Holds a compressed-air regulator on the column of a soldering robot.

- Column: a flat upright wall with two M4 threads, 44 mm apart on a level line.
- Regulator: its body is 40 mm square and hangs below its mounting, the gauge facing away from the column. Above the body is an M28 × 1.5 neck, 11 mm long, with a nut 35 mm across and 8 mm thick. The knob above is 24 mm across.
- The regulator weighs 0.25 kg, and somebody may tug its hose downward with 50 N.
- The column's screws should be reachable with the regulator in place.
- Indoor workshop; 300 a year.

The regulator has its own neck and nut, so all it needs is a shelf with a hole. An angle of 1.5 mm DC01 with a single bend does this; it is laser cut, folded and powder coated. The sheet and the 8 mm nut together use 9.5 of the neck's 11 mm.

The 28.5 mm hole is centred 23.5 mm from the wall, which leaves 3.5 mm beside the 40 mm body. The shelf is 58 mm wide. A pull of 50 N at 23.5 mm bends it at the fold: 1,175 N mm over a section modulus of 21.8 mm³ is 54 MPa, low for this steel.

The flange rises 23 mm, with its screw holes 16 mm above the shelf's underside. The heads clear the nut there, and a key passes on either side of the knob.

The model, in build123d:

```python
"""Regulator bracket."""

import math
from build123d import *

UP, DOWN, RIGHT, LEFT, REAR, FORE = (Vector(v) for v in ((0, 0, 1), (0, 0, -1), (1, 0, 0), (-1, 0, 0), (0, 1, 0), (0, -1, 0)))
SIDES = (-1, 1)
CUT = Mode.SUBTRACT
CLEAR = {3: 3.4, 4: 4.5, 5: 5.5, 6: 6.6}
SHEET = 1.5
HALF_W = 307.5
BASE_REAR = 604
REGULATOR, REGULATOR_SCREWS, REGULATOR_SCREW_Z = Vector(-331, 520, 180), 44, 16


def at(point, way=UP, across=None):
    """A place whose z points along way: out of a hole, or along a screw toward its head."""
    return Plane(origin=point, x_dir=across or (REAR if abs(Vector(way).X) > 0.9 else RIGHT), z_dir=way).location


def spots(points, z=0, way=UP):
    return [at((x, y, z), way) for x, y in points]


def grid(dx, dy, x=0, y=0):
    """The corners of a rectangle about (x, y); two points if one side is 0."""
    return sorted({(x + i * dx / 2, y + j * dy / 2) for i in SIDES for j in SIDES})


def slab(plane, corners, thickness, mode=Mode.ADD):
    """Extrudes an outline; a corner is (x, y) or (x, y, radius)."""
    with BuildSketch(plane) as outline:
        Polygon(*[c[:2] for c in corners], align=None)
        for x, y, radius in (c for c in corners if len(c) == 3):
            fillet(outline.vertices().sort_by_distance((x, y, 0))[0], radius)
    extrude(outline.sketch, amount=thickness, dir=plane.z_dir, mode=mode)


def drill(places, d, depth):
    with Locations(*places):
        Cylinder(d / 2, depth, align=(Align.CENTER, Align.CENTER, Align.MAX), mode=CUT)


def sheet(corners, inward, t, origin=None):
    """A flat wall through the corners of its outer face. Gives its plane, for flanges."""
    corners = [Vector(c) for c in corners]
    face = Plane(origin or sum(corners, Vector()) / len(corners), x_dir=corners[1] - corners[0], z_dir=inward)
    slab(face, [tuple(face.to_local_coords(c))[:2] for c in corners], t)
    return face


def flange(face, t, a, b, reach, corners=None, radius=None, relief=0, ends=SIDES):
    """Folds a wall from a face along the outer corner line a-b. It runs along reach, as a rectangle or with the given corners.
    relief is the width of the notch beside the bend, at its ends a (-1) and b (1)."""
    a, b, radius = Vector(a), Vector(b), radius or t
    middle, length, way = (a + b) / 2, (b - a).length, reach.normalized()
    out = (b - a).cross(face.z_dir).normalized()
    out *= math.copysign(1, out.dot(middle - face.origin))
    angle, along = out.get_angle(way), out.cross(face.z_dir)
    setback = (radius + t) * math.tan(math.radians(angle / 2))
    edge = Plane(middle, x_dir=along, z_dir=face.z_dir)
    wall = Plane(middle, x_dir=along, z_dir=along.cross(way))
    with Locations(edge.location):
        Box(length, setback, t, align=(Align.CENTER, Align.MAX, Align.MIN), mode=CUT)
    if relief:
        with Locations([Pos((b - a) * (end * (length + relief) / 2 / length)) * edge.location for end in ends]):
            Box(relief, setback + t / 2, t, align=(Align.CENTER, Align.MAX, Align.MIN), mode=CUT)
    with BuildSketch(Plane(edge.from_local_coords((0, -setback, t / 2)), x_dir=along, z_dir=out)) as root:
        Rectangle(length, t)
    revolve(root.sketch, Axis(edge.from_local_coords((0, -setback, radius + t)), along), angle)
    with BuildSketch(wall) as outline:
        points = [tuple(wall.to_local_coords(Vector(c)))[:2] for c in corners or (a, b, b + reach, a + reach)]
        clockwise = sum(p[0] * q[1] - q[0] * p[1] for p, q in zip(points, points[1:] + points[:1])) < 0
        Polygon(*points[::-1 if clockwise else 1], align=None)
        Rectangle(4 * BASE_REAR, 2 * setback, mode=CUT)
    extrude(outline.sketch, amount=t, dir=wall.z_dir)
    return Plane(middle + reach / 2, x_dir=along, z_dir=wall.z_dir)


def on_side(points, x, side):
    return [at((x, y, z), RIGHT * side) for y, z in points]


with BuildPart() as bracket:
    wall, y = -HALF_W - REGULATOR.X, REGULATOR_SCREWS / 2 + 7
    shelf = sheet([(-20, -y, 0), (wall, -y, 0), (wall, y, 0), (-20, y, 0)], UP, SHEET)
    flange(shelf, SHEET, (wall, -y, 0), (wall, y, 0), UP * (REGULATOR_SCREW_Z + 7))
    drill(spots([(0, 0)], SHEET), 28.5, SHEET)
    drill(on_side(grid(REGULATOR_SCREWS, 0, 0, REGULATOR_SCREW_Z), wall, 1), CLEAR[4], SHEET)

result = bracket.part
```
